Job: carry the sensor head of a driverless truck on top of its post. Datum: the post's axis, with x toward the forks.
- Post: 60 square tube, 48 inside, ending directly below. Two leads of up to 5 mm come up through it.
- Bracket below: two upright side plates, 3 thick, inner faces at y = ±31, with upper edges from x = -118 to x = 30.
- Head above: a flat sheet floor with four M6 screws at x = -111 and x = 7, y = ±56. They are put in from below with a hex key.
- Load: the head weighs about 5 kg, centred some 70 ahead of the post. It must sit flat, because a navigation sensor stands on it.
- 200 a year, indoors.

The head's weight gives only 5 x 9.81 x 0.07 = 3.4 N m, so flatness matters more than strength. A laser-cut plate of S235, 4.76 mm thick, is stiffer than the thin side plates welded under it and gives the head's floor a firm seat.

In length it runs about 4 mm past the side plates in front and 3 behind, which leaves a ledge for the weld. It is 140 wide, so the screws at ±56 have 14 mm of plate outside them. Inward they stand 22 mm from the side plates' outer faces, room enough for a 10 mm screw head and its key.

The screw holes are 6.6, plain clearance for M6. A 40 mm hole over the post passes the leads with room to spare, yet is smaller than the tube's 48 mm inside, so the plate still covers the tube's edge. The corners are rounded by 5 mm.

The model, in CadQuery:

```python
"""Head flange. x is measured from the truck's own origin, so the post's axis stands at x = -207.3, y = 0; the underside lies at z = 0."""

import cadquery as cq

T5 = 4.76
T13 = 12.7
CLEAR = {3: 3.4, 4: 4.5, 5: 5.5, 6: 6.6, 8: 9, 10: 11, 12: 13.5}  # clearance holes, ISO 273
BULKHEAD_X = -250
BULKHEAD_BACK = BULKHEAD_X + T13
POST = 60
POST_X = BULKHEAD_BACK + POST / 2
GUSSET_X = -325
FLANGE_REAR = -174
TRAY_SCREWS = [(x, y) for x in (-318, -200) for y in (-56, 56)]


flange = (
    cq.Workplane("XY")
    .moveTo((GUSSET_X - 4 + FLANGE_REAR) / 2, 0)
    .rect(FLANGE_REAR - (GUSSET_X - 4), 140)
    .extrude(T5)
    .edges("|Z")
    .fillet(5)
    .faces(">Z")
    .workplane(origin=(0, 0, T5))
    .pushPoints(TRAY_SCREWS)
    .hole(CLEAR[6])
    .pushPoints([(POST_X, 0)])
    .hole(40)
)

result = flange
```
